Inside a telescoping rack rail, an extension must keep its track and stop at both ends of its travel. This part sits on the outer rail's web and does both. Datum: x from the front post, height h from the web's inner face, z from mid-height; mm.

- The extension's two lips are 1.2 thick and slide 0.25 off the web; their edges are at z ±14.4. Hold them to 0.25 of play on either face.
- A 6 mm round stud on the extension travels along z 9, between h 9.9 and 12.9. Stop its rear side at x 555.
- When the rail closes, a wall 20 wide, up to h 11.8, must stop at x 613, where the web ends.
- The web is free of openings behind x 430.
- The extension is a channel that slides round this part: the inner faces of its side walls are at z ±17.4, that of its web at h 12.9. Stay clear of them.
- Either stop takes 200 N.
- Dry indoor air.
- 50,000 needed each year.

A plate held off the web can trap the lips with its rim. The gap has to be 0.25 + 1.2 + 0.25 = 1.7 mm, so I emboss two dishes 1.7 deep, with 45° walls, and rivet their flat tops to the web with four 2.5 mm rivets. The plate is 77 × 33 mm and its rim covers each lip by 2.1 mm, on one side with a 45 mm gap where the tab is cut out.

Its rear end lies at x 613 and is the closed stop. For the open stop a tab is bent up at z 9, starting at x 555. The stud meets it edge on, overlapping by 2.2 mm. At 200 N the bearing pressure is 200/(1.2 × 2.2) = 76 MPa, and the tab is 39 mm long in the direction of the push, so it hardly bends.

The material is 1.2 mm S355, stamped in a progressive die and zinc plated.

The model, in CadQuery:

```python
"""Guide. Lies rim down. Its two dishes are riveted to the outer web, and the rim traps the extension's lips.
x is the brief's and y is its z. The model's z runs toward the web, whose inner face is at 2.9: h = 2.9 - z."""

import cadquery as cq

T = 1.2  # sheet
R = 1.2  # inside radius of its bends
BEND = R + T
CORNER = 0.8  # of punched outlines
RELIEF = 1.4  # half the width of the slots beside the tab
PLAY = 0.25  # a side, between pieces that slide
TRAVEL = 240  # of the extension
RIVET_HOLE = 2.6
OUTER_END = 613
GUIDE_COLUMNS = (543, 606)
GUIDE_RIVETS = [(x, z) for x in GUIDE_COLUMNS for z in (-8.7, 8.7)]
STOP_X = 312
STOP_Z = 9
STOP_D = 6
GUIDE_START, GUIDE_HALF = 536, 16.5
TAB_START, TAB_END, TAB_HEIGHT = STOP_X + STOP_D / 2 + TRAVEL, 594, 9.2
DISH, DISH_HALF, DISH_RIM = T + 2 * PLAY, 11.7, 2.8


def dishes(z, places, length, width, height, corner=2):
    """Solid dishes that stand on height z; length and width are those of the flat tops."""
    feet = (
        cq.Sketch()
        .push(places)
        .rect(length + 2 * height, width + 2 * height)
        .reset()
        .vertices()
        .fillet(corner + height)
    )
    return cq.Workplane("XY", origin=(0, 0, z)).placeSketch(feet).extrude(height, taper=45)


root = STOP_Z - T / 2 - BEND

sheet = (
    cq.Workplane("XY")
    .box(OUTER_END - GUIDE_START, 2 * GUIDE_HALF, T, centered=(False, True, False))
    .edges("|Z")
    .fillet(2)
    .translate((GUIDE_START, 0, 0))
)
notch = (
    cq.Workplane("XY")
    .box(TAB_END - TAB_START + 4 * RELIEF, GUIDE_HALF, T, centered=False)
    .edges("|Z")
    .fillet(CORNER)
    .translate((TAB_START - 2 * RELIEF, root, 0))
)
tab = (
    cq.Workplane("YZ", origin=(TAB_START, 0, 0))
    .moveTo(root, 0)
    .lineTo(STOP_Z - T / 2 - R, 0)
    .tangentArcPoint((R, -R))
    .lineTo(STOP_Z - T / 2, -TAB_HEIGHT)
    .lineTo(STOP_Z + T / 2, -TAB_HEIGHT)
    .lineTo(STOP_Z + T / 2, -R)
    .tangentArcPoint((-BEND, BEND))
    .lineTo(root, T)
    .close()
    .extrude(TAB_END - TAB_START)
)

dish_places = [(x, 0) for x in GUIDE_COLUMNS]
rivet_holes = cq.Workplane("XY").pushPoints(GUIDE_RIVETS).circle(RIVET_HOLE / 2).extrude(T + DISH)

result = (
    sheet.cut(notch)
    .union(tab)
    .union(dishes(T, dish_places, 2 * DISH_RIM, 2 * DISH_HALF, DISH))
    .cut(dishes(0, dish_places, 2 * DISH_RIM, 2 * DISH_HALF, DISH))
    .cut(rivet_holes)
)
```
